A mains-powered bench sealer needs its underside closed, with air let in to a transformer that heats in pulses. The cover lies in a rebate 280 x 75 mm with 9 mm corner radii, against a ledge that runs round the inside of it. From the housing's front end (the rebate starts 1 mm behind it) and centre line, 3.5 mm screws enter towers at 34 and 220 mm, 26 mm to each side; rubber feet with 9 mm necks and 19 mm discs sit at 11.5 and 270.5 mm, 27 mm to each side; and an M4 earth screw stands at 240 mm, 20 mm to the far side. Each front foot pushes up with about 35 N during a seal, and 50,000 covers are needed a year.

The cover must close a mains compartment, take an earth screw and hold the feet, so it is metal: galvanised sheet 0.76 mm thick, which needs no painting. At this volume one compound die pierces and blanks it flat in a single stroke.

It measures 279 x 74 mm, which leaves 0.5 mm all round in the rebate. The feet stand close to the corners, where the ledge backs the sheet, so their 35 N has only about 9 mm to go from the foot's centre to the housing wall.

Air passes through two groups of five slots, each 30 x 3 mm, which together open about 880 mm². The slots are narrow enough to keep fingers out and still about four times as wide as the sheet is thick, so the punches last.

The screw holes are 4.3 mm: easy clearance for the 3.5 mm screws, and the right size for the M4 earth screw, so one punch size serves all five.

CAD program (FreeCAD, mm):

```python
"""Bottom cover."""

import FreeCAD as App
import Part
from FreeCAD import Vector

LENGTH = 282
WIDTH = 77
CORNER_R = 10
FOOT_INSET = 11.5
FOOT_HOLE = 9
FEET = [(x, side * (WIDTH / 2 - FOOT_INSET)) for x in (FOOT_INSET, LENGTH - FOOT_INSET) for side in (-1, 1)]
POST_X = (34, 220)
POST_Y = 26
POSTS = [(x, side * POST_Y) for x in POST_X for side in (-1, 1)]
COVER_T = 0.76
COVER_INSET = 1.5
COVER_HOLE = 4.3
VENT_X, VENT_PITCH, VENT_COUNT, VENT_L, VENT_W = (55, 215), 7, 5, 30, 3
EARTH_AT = (240, 20)


def vents():
    return [(x + (k - (VENT_COUNT - 1) / 2) * VENT_PITCH, 0) for x in VENT_X for k in range(VENT_COUNT)]


def vent_slot(x, y):
    r = VENT_W / 2
    h = VENT_L / 2 - r
    a, b = Vector(x + r, y - h, 0), Vector(x + r, y + h, 0)
    c, d = Vector(x - r, y + h, 0), Vector(x - r, y - h, 0)
    outline = [
        Part.LineSegment(a, b),
        Part.Arc(b, Vector(x, y + h + r, 0), c),
        Part.LineSegment(c, d),
        Part.Arc(d, Vector(x, y - h - r, 0), a),
    ]
    wire = Part.Wire([curve.toShape() for curve in outline])
    return Part.Face(wire).extrude(Vector(0, 0, COVER_T))


cover = Part.makeBox(
    LENGTH - 2 * COVER_INSET,
    WIDTH - 2 * COVER_INSET,
    COVER_T,
    Vector(COVER_INSET, COVER_INSET - WIDTH / 2, 0),
)
corners = [e for e in cover.Edges if abs(e.Vertexes[0].Z - e.Vertexes[1].Z) > COVER_T / 2]
cover = cover.makeFillet(CORNER_R - COVER_INSET, corners)

vent_slots = [vent_slot(x, y) for x, y in vents()]
screw_holes = [Part.makeCylinder(COVER_HOLE / 2, COVER_T, Vector(x, y, 0)) for x, y in POSTS + [EARTH_AT]]
foot_holes = [Part.makeCylinder(FOOT_HOLE / 2, COVER_T, Vector(x, y, 0)) for x, y in FEET]

result = cover.cut(vent_slots + screw_holes + foot_holes)
Part.show(result)
```
